A 12 mm cross-beam joins the two rails of a lifting mast and helps carry the chain sheaves between them. It should be thickened locally where it leaves each rail. Coordinates: x rearward from the truck's nose, y from its centre, z from the floor with the mast down.

- The beam's front face is at x 433, and it spans z 1,790 to 1,925.
- The rail's flange is welded behind the beam from y 130 outward. The sheave's outer bracket is welded behind it at y 85 to 93.
- Each sheave pulls down with 14.6 kN at y 68, and each ram pushes up at y 175. The beam's lower half is in tension, thousands of times a year.
- A fixed ram head, 60 mm in diameter, stands at x 412, y 175, from z 1,844 to 1,914. Its bleed screw points to the truck's centre at x 412, z 1,863; the screw's head is 8.5 mm in diameter and ends at y 139.5.
- 600 a year, two per mast.

The place to thicken is the edge of the flange weld at y 130, on the beam's tensile side. The pad is 36 mm wide and covers y 103 to 139, so it crosses that edge. It is 65 mm high, from z 1,800 to 1,866, mostly below the beam's mid-height.

The beam alone would see roughly 30 MPa at the pad's inner edge: 14.6 kN × 72 mm over 36,450 mm³. Static strength is therefore not the reason. The pad lowers the repeated stress beside the weld.

At 15 mm thick it makes the section 27 mm. Its nearest corner still passes the ram head at about 6.5 mm, but the head's bleed screw at only about 2 mm, so it could not grow much outward, and not at all forward.

I use S355 like the beam, plasma-cut as a rectangle with 3 mm corners. It is welded round its edge.

The part in build123d (millimetres):

```python
"""Beam pad, drawn from the middle of the face that lies on the beam: x across the truck, y up, z toward the nose."""

from build123d import *

BEAM_PAD = (36, 65, 15)
Z = Vector(0, 0, 1)


def outline(*corners):
    """A sketch through corners (x, y) or (x, y, radius)."""
    with BuildSketch() as sketch:
        Polygon(*[corner[:2] for corner in corners], align=None)
        for x, y, *radius in corners:
            if radius and radius[0]:
                fillet(sketch.vertices().sort_by_distance((x, y, 0))[0], radius[0])
    return sketch.sketch


def block(x0, x1, y0, y1, z0, z1, radius=0, mode=Mode.ADD):
    """A pad or pocket between two corners, its upright edges rounded."""
    sketch = outline((x0, y0, radius), (x1, y0, radius), (x1, y1, radius), (x0, y1, radius))
    extrude(Plane.XY.offset(z0) * sketch, z1 - z0, dir=Z, mode=mode)


wide, high, thick = BEAM_PAD
with BuildPart() as pad:
    block(-wide / 2, wide / 2, -high / 2, high / 2, 0, thick, 3)

result = pad.part
```
